When a robot vacuum touches furniture, its bumper moves back. This lever pushes the bumper out again and reports the touch to a light barrier. Coordinates in mm from the robot's middle on the floor: x left, y rearward, z up.

- Pivot: a 5.8 mm post at (29, -136), seat at z 30, retaining washer at z 33.3.
- Bumper: inner face at radius 157, touched 21 degrees left of straight ahead. It moves back 3.5 mm, and is lowered into place from above at assembly.
- Spring: 5 mm outside, 4.2 mm inside, along x at y -113, z 32, from a fixed end at x 11.5. Fitted length about 17 mm, force 1 N.
- Light barrier: beam at x 33, y -104, in a slot 5 mm wide that is open below, z 35.2 to 43. The beam must be blocked at rest and free within 1 mm of bumper travel.
- Stop peg: 3.6 mm at (36.8, -112), up to z 33.
- 50,000 a year.

It swings at every touch on a plain post without grease, so I mould it in acetal. Forces are about 1 N, and a plate 3 mm thick is ample.

Two arms leave a 10 mm eye with a 6.15 mm hole. One, 6 mm wide, ends in a round nose on the bumper. The other, 5 mm wide, reaches 32 mm back to the barrier. Being longer than the nose's arm, it magnifies the movement.

A flag 1.8 mm thick rises to z 41 in the slot. Its edge is only 0.9 mm past the beam. The lever turns 0.9 / 32 = 0.028 rad to free it, about 0.65 mm at the bumper. At full travel it turns about 9 degrees.

A block on the rear arm has a 3.4 mm spigot that centres the spring. At 23 mm from the pivot, 1 N there gives about 1 N at the bumper. The nose's upper edge is sloped, so the bumper slides past it when lowered.

The model, in CadQuery:

```python
"""Left bumper lever."""

import math
import cadquery as cq

DRAFT = 0.7
BUMPER_IN = 157.2
LEVER, LEVER_Z, LEVER_NOSE_ANGLE, FLAG, LEVER_SPRING = (29, -136), 30, 21, (33, -104), (11.5, 28.8, -113, 32)
FLAG_EDGE = 0.9
BOARD_Z = 46


def around(angle, r):
    """The place at radius r, so many degrees from straight ahead toward the left."""
    return r * math.sin(math.radians(angle)), -r * math.cos(math.radians(angle))


def link(a, b, width):
    dx, dy = b[0] - a[0], b[1] - a[1]
    return (
        cq.Workplane("XY", origin=((a[0] + b[0]) / 2, (a[1] + b[1]) / 2, LEVER_Z))
        .slot2D(math.hypot(dx, dy) + width, width, math.degrees(math.atan2(dy, dx)))
        .extrude(3)
    )


def make_left_bumper_lever():
    _, seat, spring_y, spring_z = LEVER_SPRING
    nose = around(LEVER_NOSE_ANGLE, BUMPER_IN - 0.17 - 3)
    hub = cq.Workplane("XY", origin=(*LEVER, LEVER_Z)).circle(10 / 2).extrude(3)
    spring_seat = cq.Workplane("XY", origin=(seat, spring_y, LEVER_Z)).box(
        3.4, 5.6, spring_z + 2.8 - LEVER_Z, centered=(False, True, False)
    )
    flag = (
        cq.Workplane("XY", origin=(FLAG[0] + (FLAG_EDGE - 2.4) / 2, FLAG[1], LEVER_Z + 2))
        .rect(2.4 + FLAG_EDGE, 1.8)
        .extrude(BOARD_Z - 5 - (LEVER_Z + 2), taper=DRAFT)
    )
    spring_peg = cq.Workplane("YZ", origin=(seat + 1, spring_y, spring_z)).circle(3.4 / 2).extrude(-3.5)
    bore = cq.Workplane("XY", origin=(*LEVER, 0)).circle(6.15 / 2).extrude(40)
    # lead-in for the bumper
    lead_in = (
        cq.Workplane("XZ")
        .polyline([
            (BUMPER_IN - 1.3, LEVER_Z + 3.1),
            (BUMPER_IN + 0.4, LEVER_Z + 1.9),
            (BUMPER_IN + 0.4, LEVER_Z + 3.1),
        ])
        .close()
        .revolve(360, (0, 0), (0, 1))
    )
    return (
        link(LEVER, nose, 6)
        .union(link(LEVER, FLAG, 5))
        .union(hub)
        .union(spring_seat)
        .union(flag)
        .union(spring_peg)
        .cut(bore)
        .cut(lead_in)
    )


result = make_left_bumper_lever()
```
